In a gas oven a broil burner hangs below the roof, and its flames would lick the roof instead of browning the food. Design what turns them down, 100,000 a year. The burner is a 25 mm stainless tube with its axis 25 mm under the roof, and it can be welded to. Its ports point sideways, left and right, from 15 to 357 mm behind its front end, where a bracket closes it. An igniter beside the tube, 26 mm off the axis, reaches 9 mm above the axis. The roof's flue opening begins 128 mm to one side, and the oven's rear wall is 430 mm back. Burner and flames together give 4.4 kW; the metal runs at 450 °C or more.

The 12.5 mm between tube and roof leaves room for one sheet and an air gap. The reflector is 0.8 mm stainless 430, stamped and bent, and bare, because it glows in the flame and is never wiped. It lies on top of the tube and is welded there, so it needs no brackets. About 12 mm of air remains between it and the roof.

The middle 90 mm is flat and clears the igniter by 3.5 mm. On each side a 50 mm wing falls by 12 mm, which brings its edge level with the ports. Flames that rise from the ports are caught under the wing and leave it downward; only the first three ports on each side lie ahead of the sheet.

At 190 mm wide it ends 95 mm from the axis, clear of the flue opening at 128 mm. Its length is 356 mm, and the two shallow bends keep so thin a strip from sagging along it.

The part in CadQuery (millimetres):

```python
"""Broil reflector. Lies on the broil burner, and turns its flames down and away from the roof.

The origin is on top of the tube, 12.5 mm above its axis and 208 mm behind its front end; y points to the rear and z up.
"""

import math

import cadquery as cq

T = 0.8
REFLECTOR_L = 356

half = [(45, 0), (95, -12)]

(bend_x, _), (end_x, end_z) = half
slope = math.atan2(-end_z, end_x - bend_x)
centre_x = bend_x - T * math.tan(slope / 2)
tip_x, tip_z = end_x + T * math.sin(slope), end_z + T * math.cos(slope)


def bend(side, r, angle):
    """Point on a bend, at an angle from the vertical. Side is 1 for the right bend and -1 for the left."""
    return side * (centre_x + r * math.sin(angle)), r * math.cos(angle) - T


# Inner radii are one thickness.
result = (
    cq.Workplane("XZ", origin=(0, REFLECTOR_L / 2, 0))
    .moveTo(-end_x, end_z)
    .lineTo(*bend(-1, T, slope))
    .threePointArc(bend(-1, T, slope / 2), bend(-1, T, 0))
    .lineTo(*bend(1, T, 0))
    .threePointArc(bend(1, T, slope / 2), bend(1, T, slope))
    .lineTo(end_x, end_z)
    .lineTo(tip_x, tip_z)
    .lineTo(*bend(1, 2 * T, slope))
    .threePointArc(bend(1, 2 * T, slope / 2), bend(1, 2 * T, 0))
    .lineTo(*bend(-1, 2 * T, 0))
    .threePointArc(bend(-1, 2 * T, slope / 2), bend(-1, 2 * T, slope))
    .lineTo(-tip_x, tip_z)
    .close()
    .extrude(REFLECTOR_L)
)
```
